A toy excavator's roof swings up 105° to become a robot's back. Positions are for the folded vehicle, from the roof's hinge axis on the centreline; left and right are as seen from the front. Two 2.5 mm hinge pins come through body hips 55.6 mm apart inside and 90 mm outside. A 3 mm rod, at 15.5 to 18.5 mm right of centre, drives a 2.5 mm pin 10.6 mm behind and 10.6 below the axis, with up to 72 N. The chest hangs on two 2.5 mm pins 108.5 mm forward and 8.4 below, between its webs 24.2 mm apart. The head's lug is screwed (2.3 mm) 4.4 mm below those pins and 0.5 mm forward. A turret turns ±90° on a 4.6 mm post, 13 mm left and 42 forward; its grip allows a deck 1.6 mm thick, 4 mm above the axis. Its stop lug, 3.6 mm wide, spans 40° at 9.6 mm radius and reaches 2.4 mm into the deck; at mid-turn it points to the rear. The roof must show an operator's cab and rest on the hips when folded; 33 mm forward, their tops are 1.9 mm below the axis and slope 11° down to the front. Width limit 110 mm; 60,000 a year.

The rod's 72 N is the load that shapes this part, because it enters off centre and must reach both hinges. The lever is two webs, about 3 mm thick, one each side of the rod, so its pin is held at both ends. Three cross ribs run under the deck from hinge cheek to hinge cheek and carry the twist across.

It is one ABS moulding, a 1.6 mm deck with a skirt. The hinge cheeks end at ±27.3 mm, inside the hips. At the front, two ears at 8.7 to 11.5 mm from the centre fit between the chest's webs, and a boss takes the head's screw.

The turret's hole is 4.8 mm. Its stop groove is 2.7 mm deep, more than the deck, so a trough hangs below it with a 1.5 mm floor.

The cab is hollow, 29 × 33 mm, with windows sunk 0.6 mm. Two short ribs land on the hips, so the rod carries no weight in the vehicle.

The part in build123d (millimetres):

```python
"""Roof, as it lies in the folded vehicle: x to the right as seen from the front, y to the rear, z up.

The hinge axis is at y = 35, z = 60.
"""

import math
from build123d import *

def polar(centre, radius, degrees):
    return centre[0] + radius * math.cos(math.radians(degrees)), centre[1] + radius * math.sin(math.radians(degrees))


def heading(a, b):
    return math.degrees(math.atan2(b[1] - a[1], b[0] - a[0]))


def turned(point, centre, degrees):
    return polar(centre, math.dist(centre, point), heading(centre, point) + degrees)


SIDES = (1, -1)
WALL = 1.6
DRAFT, RIB_DRAFT = 1, 0.6
PIN_RUN = 2.7
PIN_FAST = 2.46
LEAD_IN = 0.4  # at the mouth of a pin's hole
TINY, SMALL, LARGE = 2, 2.3, 2.6  # self-tapping screws
PILOT = {TINY: 1.6, SMALL: 1.85, LARGE: 2.1}
POST_RUN = 4.8
LIFT = (35, 60)
NECK = (55, 167)
STROKE = 105  # of the roof, from robot to vehicle
NECK_DOWN = turned(NECK, LIFT, STROKE)
BODY_TOP = 64
HIP_IN = 27.7
LEVER = 15
LEVER_UP = 210
LEVER_PIN = polar(LIFT, LEVER, LEVER_UP)
LEVER_PIN_DOWN = turned(LEVER_PIN, LIFT, STROKE)
CRANK_X = (12.2, 15.2)
LEVER_X = (18.8, 21.6)
HEAD_FACE = 6
CHIN_SCREW = (0, 0.5)
ROOF_HALF, TONGUE_HALF, SKIRT_REAR, NECK_EAR = 44.2, 27.3, -5.5, (8.7, 11.5)
LOBE, LOBE_D, LOBE_X = (11, 55.4), 17, (46.2, 48)
CAB_X, CAB_Y, CAB_TOP = (4, 33), (-60, -27), 97
TURRET = (-13, -7)
TURRET_D = 26
SWIVEL = 90
SWIVEL_STOP, STOP_W, STOP_ARC, STOP_DEEP = 9.6, 3.6, 20, 2.4  # the lug that ends the swivel: its radius, width, half angle and depth
HIP_REST = (0.6, 2.6)


def outline(*points):
    """A closed sketch; a third number rounds that corner."""
    with BuildSketch() as sketch:
        Polygon(*(p[:2] for p in points), align=None)
        for p in points:
            if len(p) > 2:
                fillet(sketch.vertices().sort_by_distance((*p[:2], 0))[0], p[2])
    return sketch.face()


def twin(*sketches):
    """These sketches and their mirror images."""
    return [*sketches, *(s.mirror(Plane.YZ) for s in sketches)]


def rect(u0, u1, v0, v1, r=0):
    return outline(*((u, v, r) if r else (u, v) for u, v in ((u0, v0), (u1, v0), (u1, v1), (u0, v1))))


def centred(at, wide, high, r=0):
    return rect(at[0] - wide / 2, at[0] + wide / 2, at[1] - high / 2, at[1] + high / 2, r)


def disc(d, at=(0, 0)):
    return Face(Wire.make_circle(d / 2, Plane((*at, 0))))


def discs(d, places):
    return [disc(d, at) for at in places]


def ring(outer, inner, at=(0, 0)):
    return Face(disc(outer, at).outer_wire(), [disc(inner, at).outer_wire()])


def inset(sketch, by=WALL):
    return Face(sketch.outer_wire().offset_2d(-by, kind=Kind.INTERSECTION))


def border(sketch, wide):
    return Face(sketch.outer_wire(), [inset(sketch, wide).outer_wire()])


def merged(*sketches):
    return sketches[0].fuse(*sketches[1:]).clean().face()


def along(line, u):
    """The other coordinate of a line of points, where its first is u."""
    (u0, v0), (u1, v1) = next(((a, b) for a, b in zip(line, line[1:]) if min(a[0], b[0]) <= u <= max(a[0], b[0])), line[-2:])
    return v0 + (v1 - v0) * (u - u0) / (u1 - u0)


def behind(line, by):
    """A line of points, set off to its right."""
    ways = [heading(a, b) for a, b in zip(line, line[1:])]
    bends = [(a, (b - a + 180) % 360 - 180) for a, b in zip([ways[0], *ways], [*ways, ways[-1]])]
    return [polar(p, by / math.cos(math.radians(bend / 2)), way + bend / 2 - 90) for p, (way, bend) in zip(line, bends)]


def prisms(axis, start, end, sketches, draft=DRAFT):
    """Sketches drawn out along an axis, narrowing from start to end. Across x they are (y, z), across y (x, z)."""
    plane, sign = {"x": (Plane.YZ, 1), "y": (Plane.XZ, -1), "z": (Plane.XY, 1)}[axis]
    base, way, solids = plane.offset(sign * start), plane.z_dir * sign * (end - start), []
    for sketch in sketches:
        solid = Solid.extrude(base * sketch, way)
        walls = [f for f in solid.faces() if abs(f.normal_at().dot(way)) < 1e-3]
        solids.append(solid.draft(walls, Plane(base.origin, z_dir=way), draft) if draft else solid)
    return solids


def pad(axis, start, end, *sketches, draft=DRAFT, within=None, at=None, mode=Mode.ADD):
    """A drafted extrusion; within is a body that trims it, at a place to put it."""
    solids = prisms(axis, start, end, sketches, draft)
    if within:
        solids = [part for solid in solids for part in (solid & within).solids()]
    add([at * solid for solid in solids] if at else solids, mode=mode)


def pocket(*args, **words):
    pad(*args, **words, mode=Mode.SUBTRACT)


def bore(axis, start, end, d, *places, **words):
    pocket(axis, start, end, *discs(d, places), draft=0, **words)


def pin_hole(axis, mouth, end, d, *places):
    """Holes for pins, each with a lead-in at its mouth."""
    r, deep, k = d / 2, abs(end - mouth), "xyz".index(axis)
    section = Plane.XZ * outline((0, -0.2), (r + LEAD_IN, -0.2), (r + LEAD_IN, 0), (r, LEAD_IN), (r, deep), (0, deep))
    way = [math.copysign(1, end - mouth) * (n == k) for n in range(3)]
    add([Plane((*at[:k], mouth, *at[k:]), z_dir=way).location * Solid.revolve(section, 360, Axis.Z) for at in places], mode=Mode.SUBTRACT)


def arc_slot(centre, radius, wide, half):
    """A slot along an arc, so many degrees to each side of +y."""
    with BuildSketch() as sketch:
        SlotArc(Edge.make_three_point_arc(*(polar(centre, radius, 90 + a) for a in (-half, 0, half))), wide)
    return sketch.face()


def slab(sketch, axis="x", reach=80):
    """A side view, drawn out right across the piece."""
    return prisms(axis, -reach, reach, [sketch], 0)[0]


BODY_SIDE_VIEW = ((-5, 52.5), (-1, 57.5), (12, 60), (22, 66), (39, 66), (43, BODY_TOP), (113, BODY_TOP), (122, 57))
ROOF_SIDE = ((NECK_DOWN[0] - 4.2, NECK_DOWN[1] + 4.4), (NECK_DOWN[0] + 3.5, 59), (-61, BODY_TOP), (LIFT[0] + 3, BODY_TOP))
CAB_SIDE = ((CAB_Y[0], BODY_TOP - 1), (CAB_Y[0] + 1.5, 80), (CAB_Y[0] + 8, CAB_TOP), (CAB_Y[1], CAB_TOP))


def cab_body(by=0, bottom=BODY_TOP - 1):
    """The cab, less a skin of that thickness."""
    plan, side = rect(*CAB_X, *CAB_Y, 4), slab(outline((CAB_Y[0] + by, 60), *behind(CAB_SIDE, by)[1:], (CAB_Y[1], 60)))
    return prisms("z", bottom, CAB_TOP, [inset(plan, by) if by else plan], 2.5)[0] & side


def cab_door():
    return outline((CAB_Y[0] + 6, 78, 1), (CAB_Y[1] - 5, 78, 1), (CAB_Y[1] - 5.5, 93.5, 1), (CAB_Y[0] + 10.6, 93.5, 1))


def cab_screens():
    return [rect(CAB_X[0] + 5, CAB_X[1] - 5, *z, 1) for z in ((68, 77.5), (81.5, 94))]


front, under = ROOF_SIDE[1][0], BODY_TOP - WALL
below = lambda by: slab(outline((-80, 40), *behind(((-80, ROOF_SIDE[0][1] - 0.9), *ROOF_SIDE[1:-1], (50, BODY_TOP)), by), (50, 40)))
with BuildPart() as roof:
    pad("z", 44, BODY_TOP, rect(-ROOF_HALF, ROOF_HALF, front, SKIRT_REAR),
        within=slab(outline((front, 45), *ROOF_SIDE[1:3], (SKIRT_REAR, BODY_TOP), (SKIRT_REAR, 48.5), (-45, 46.6))))
    pad("z", under, BODY_TOP, rect(0.4 - ROOF_HALF, ROOF_HALF - 0.4, SKIRT_REAR - 2, 13, 1.5), draft=0)
    pocket("z", 44, BODY_TOP, rect(WALL - ROOF_HALF, ROOF_HALF - WALL, -80, SKIRT_REAR + 1), within=below(WALL))
    pad("z", under, BODY_TOP, rect(-TONGUE_HALF, TONGUE_HALF, 10, LIFT[0] + 3), draft=0)
    cheeks = slab(merged(disc(7.6, LIFT), outline((CAB_Y[1] - 1, under + 0.5), (-5, 57.4), (LIFT[0], 56.4), (LIFT[0] + 3.5, LIFT[1]),
        (LIFT[0] + 3.5, under + 0.5))))
    pad("z", BODY_TOP, 55, *twin(rect(TONGUE_HALF - 2, TONGUE_HALF, -41, LIFT[0] + 3)), draft=RIB_DRAFT, within=cheeks)
    # A round lobe hangs from each side of the deck, and passes outside the hip
    lobe = slab(merged(disc(LOBE_D, LOBE), rect(LOBE[0] - LOBE_D / 2, LOBE[0] + 2, LOBE[1], BODY_TOP)))
    pad("z", under, BODY_TOP, *twin(rect(ROOF_HALF - 2, LOBE_X[1], LOBE[0] - LOBE_D / 2, LOBE[0] + 2)), draft=0)
    pad("z", BODY_TOP, 44, *twin(rect(*LOBE_X, 0, 22)), draft=RIB_DRAFT, within=lobe)
    # The lever: two webs, one each side of the rod, that run forward under the deck
    web = outline((-5, under + 0.5), (-5, 60), (18, 56.4), polar(LEVER_PIN_DOWN, 3.4, 250), polar(LEVER_PIN_DOWN, 3.4, 45), (LIFT[0] + 3, under),
        (LIFT[0] + 3, under + 0.5))
    pad("z", BODY_TOP, 45, *(rect(x0 - 0.1, x1 + 0.1, -5, 52) for x0, x1 in (CRANK_X, LEVER_X)), draft=RIB_DRAFT,
        within=slab(merged(disc(7, LEVER_PIN_DOWN), web)))
    ties = [rect(0.6 - TONGUE_HALF, TONGUE_HALF - 0.6, LIFT[0] + y, LIFT[0] + y + 1.3) for y in (-7.6, -3.4, 1.6)]  # from cheek to cheek
    pad("z", under + 0.5, LIFT[1] - 3.2, *ties, draft=RIB_DRAFT)
    # Neck
    pad("z", BODY_TOP, 50, rect(-NECK_EAR[1], NECK_EAR[1], ROOF_SIDE[0][0], front + 1), draft=RIB_DRAFT, within=below(0) - below(WALL))
    ears = slab(merged(disc(8.6, NECK_DOWN), outline(polar(NECK_DOWN, 4.2, -70), (CAB_Y[0] + 1, 58), (CAB_Y[0] + 1, under + 0.5),
        (-61, under + 0.5), (front, 58), (ROOF_SIDE[0][0] - 1, 54.6), (ROOF_SIDE[0][0] - 1, NECK_DOWN[1]))))
    pad("z", BODY_TOP, 46, *twin(rect(*NECK_EAR, ROOF_SIDE[0][0], -47)), draft=RIB_DRAFT, within=ears)
    chin = (0, NECK_DOWN[0] - CHIN_SCREW[1])
    pad("z", 58, NECK_DOWN[1] - HEAD_FACE + WALL, disc(4.8, chin), draft=RIB_DRAFT, within=below(0.8))
    pocket("z", NECK_DOWN[1] - HEAD_FACE + WALL, 55, disc(PILOT[SMALL] + 0.1, chin), draft=RIB_DRAFT)
    # Cab with its windows, and the deck's plates
    add(cab_body())
    add(cab_body(WALL, under - 1), mode=Mode.SUBTRACT)
    pad("z", CAB_TOP, CAB_TOP + 0.7, rect(CAB_X[0] + 4, CAB_X[1] - 4, CAB_Y[0] + 11, CAB_Y[1] - 4, 2), draft=10)
    skin, panes = cab_body(0.6), [*prisms("x", 0, 40, [cab_door()], 0), *prisms("y", -70, -45, cab_screens(), 0)]
    add([part for pane in panes for part in (pane - skin).solids()], mode=Mode.SUBTRACT)
    pad("z", BODY_TOP, BODY_TOP + 0.6, *(centred((-25, y), 26, 1.6) for y in range(-56, -30, 4)), border(rect(8, 39, -20, 8, 2), 1.2), draft=0)
    # Swivel with its stop groove and ribs, and the hinges
    bore("z", under, BODY_TOP, POST_RUN, TURRET)
    channel = arc_slot(TURRET, SWIVEL_STOP, STOP_W + 0.4, SWIVEL + STOP_ARC - 0.6)
    pad("z", under, under - 3, ring(TURRET_D - 0.2, TURRET_D - 3, TURRET), rect(-1, TONGUE_HALF - 1, TURRET[1] - 1.4, TURRET[1]), draft=0)
    pad("z", under, BODY_TOP - STOP_DEEP - 1.8, inset(channel, -1.2), draft=0)
    pocket("z", BODY_TOP, BODY_TOP - STOP_DEEP - 0.3, channel, draft=0)
    for s in SIDES:
        pin_hole("x", s * (TONGUE_HALF - 0.05), s * 17, PIN_RUN, LIFT)
        pin_hole("x", s * (NECK_EAR[1] - 0.15), s * 8, PIN_RUN, NECK_DOWN)
    pin_hole("x", LEVER_X[1] - 0.05, 11, PIN_FAST, LEVER_PIN_DOWN)
    # In the vehicle two ribs rest on the hips, and the rod carries no weight
    rests = slab(outline(*((y, along(BODY_SIDE_VIEW, y) + 0.05) for y in (-1, 5)), (5, BODY_TOP), (-1, BODY_TOP)))
    pad("z", under, 55, *twin(rect(HIP_IN + 0.6, 37, *HIP_REST)), draft=RIB_DRAFT, within=rests)

result = roof.part
```
